Four of these hold the upper body of a pool robot to its dirt tray; that makes 200,000 a year. The owner opens them by hand every week, wet.

Datum is the hinge axis, with "out" away from the robot. The body's pocket is 27.8 mm wide. At each end a Ø4.1 seat runs to 16.8 mm from the middle. Beyond it, out to 18.8 mm, the part must enter from outside through a window 3.2 mm high, with room behind it. A springy tongue lies 2.45 mm below the axis, from 0.8 to 3.3 mm outward, at the middle of the width, and can serve to hold the part open.

The tray's ledge faces down, 44.5 mm below the axis, from 1.7 mm inward to 1.6 mm outward. Its outer 1.4 mm slopes up at 25°. The body's outer surface is about 6.5 mm out.

When the flooded robot is lifted, two clips may carry all of its 85 N, so allow 43 N each. Chlorine, salt and sand are present.

Weekly snapping in water calls for a springy plastic that slides without grease, so I mould the clip in acetal, hinge and hook in one piece. Chlorine slowly attacks acetal and makes it brittle, so a clip that turns chalky or cracks must be replaced.

The panel is 27 mm wide and 2.4 mm thick. At its foot a 1.2 mm hook reaches under the ledge. Draft thins it to 1.07 mm on average. With 43 N at the ledge's inner edge, 4.8 mm from the root's fillet, the hook sees 43 × 4.8 / 5.2 = 40 MPa, which acetal takes for a short lift. A 0.65 mm bead behind the ledge stops the hook from sliding off. The panel runs on below the hook as a finger grip.

The trunnions are Ø3.8 and 5 mm long, split by a slit of about 1 mm. Their tips close by 0.25 mm a side to pass the 3.2 mm window, and then spread behind it. The slit lies level when the clip is shut, so the trunnions go in that way and can't give when it is open.

A lobe 3.1 mm from the axis pushes the tongue's inner edge down by √(3.1² − 0.8²) − 2.45 = 0.55 mm as it passes, and holds the clip open.

CAD program (build123d, mm):

```python
"""Clip."""

import functools
import math
from build123d import *

DRAFT, RIB_DRAFT = 1, 0.6
CLIP_W = 27
CLIP_T = 2.4
CLIP_FACE_U, CLIP_BOTTOM_Z = 157, 26.5
CLIP_AXIS_U, CLIP_AXIS_Z = 151, 75.5
TRUNNION_D, TRUNNION_L = 3.8, 5
TRUNNION_SLIT = 1
DETENT_R = 3.1
DETENT_NOSE_R = 0.8
DETENT_ANGLE = -130
DETENT_W = 3
CATCH_Z = 31
CATCH_IN_U = 149.3
CATCH_BEAD = 0.65
HOOK_T = 1.2
ADD = Mode.ADD
CUT = Mode.SUBTRACT


def polar(r, angle):
    return r * math.cos(math.radians(angle)), r * math.sin(math.radians(angle))


def lean(height, draft=DRAFT):
    """How far a drafted face moves over a height."""
    return abs(height) * math.tan(math.radians(draft))


def outline(*corners, plane=Plane.XY):
    """A closed sketch through corners (x, y) or (x, y, radius)."""
    points = [c[:2] for c in corners]
    if sum(a[0] * b[1] - a[1] * b[0] for a, b in zip(points, points[1:] + points[:1])) < 0:
        points.reverse()
    with BuildSketch(plane) as sketch:
        Polygon(*points, align=None)
        for x, y, *radius in corners:
            if radius and radius[0]:
                fillet(sketch.vertices().sort_by_distance((x, y, 0))[0], radius[0])
    return sketch.sketch


def post(d, z0, z1, mode=ADD, draft=RIB_DRAFT):
    """A round boss or cored hole at each current location: d across at z0, tapering toward z1."""
    base = Plane((0, 0, z0), z_dir=(0, 0, z1 - z0))
    height = abs(z1 - z0)
    add(Solid.make_cone(d / 2, d / 2 - lean(height, draft), height, base) if draft else Solid.make_cylinder(d / 2, height, base), mode=mode)


def slab(x0, x1, y0, y1, z0, z1, r=0, draft=RIB_DRAFT):
    """A rectangular body of the given size at z0, tapering toward z1."""
    with BuildPart() as body:
        extrude(outline((x0, y0, r), (x1, y0, r), (x1, y1, r), (x0, y1, r), plane=Plane.XY.offset(z0)), z1 - z0, taper=draft)
    return body.part


def pad(*sizes, mode=ADD, **shape):
    """A rib, pad or pocket at each current location."""
    add(slab(*sizes, **shape), mode=mode)


@functools.cache
def make_clip():
    """Built about its hinge, which lies along Y."""
    out, r = CLIP_FACE_U - CLIP_AXIS_U, TRUNNION_D / 2 + 0.2
    inner, foot, catch = out - CLIP_T, CLIP_BOTTOM_Z - CLIP_AXIS_Z, CATCH_Z - CLIP_AXIS_Z
    bead = CATCH_IN_U - CLIP_AXIS_U - 0.05
    with BuildPart() as clip:
        side = outline((out, foot, 0.8), (out, out, out - 0.2), (-r, out, 1), (-r, -r, r - 0.1), (r, -r, r - 0.1), (r, inner, 0.5), (inner, inner, 0.8), (inner, catch, 0.5),
                       (bead, catch), (bead - 1.2, catch + CATCH_BEAD), (bead - 1.4, catch + CATCH_BEAD), (bead - 2.5, catch - 0.25), (bead - 2.5, catch - HOOK_T), (inner, catch - HOOK_T, 0.5), (inner, foot, 0.8), plane=Plane.XZ)
        extrude(side, CLIP_W / 2, both=True, taper=0.55)
        barrel = r - 0.1
        apex = (DETENT_R - DETENT_NOSE_R) / (1 - DETENT_NOSE_R / barrel)
        spread = math.degrees(math.acos(barrel / apex))
        lobe = outline(polar(barrel, DETENT_ANGLE - spread), (*polar(apex, DETENT_ANGLE), DETENT_NOSE_R), polar(barrel, DETENT_ANGLE + spread), (0, 0), plane=Plane.XZ)
        extrude(lobe, DETENT_W / 2, both=True)  # it clicks over the tongue in the body's pocket
        with Locations(Rot(90, 0, 0), Rot(-90, 0, 0)):  # split trunnions: they go in with the clip shut, and can't give when it is open
            post(TRUNNION_D, CLIP_W / 2, CLIP_W / 2 + TRUNNION_L - 0.4)
            post(TRUNNION_D - 2 * lean(TRUNNION_L - 0.4, RIB_DRAFT), CLIP_W / 2 + TRUNNION_L - 0.4, CLIP_W / 2 + TRUNNION_L, draft=45)
            pad(-r, r, -TRUNNION_SLIT / 2 - 0.06, TRUNNION_SLIT / 2 + 0.06, CLIP_W / 2 + TRUNNION_L, CLIP_W / 2, mode=CUT)
    return clip.part


result = make_clip()
```
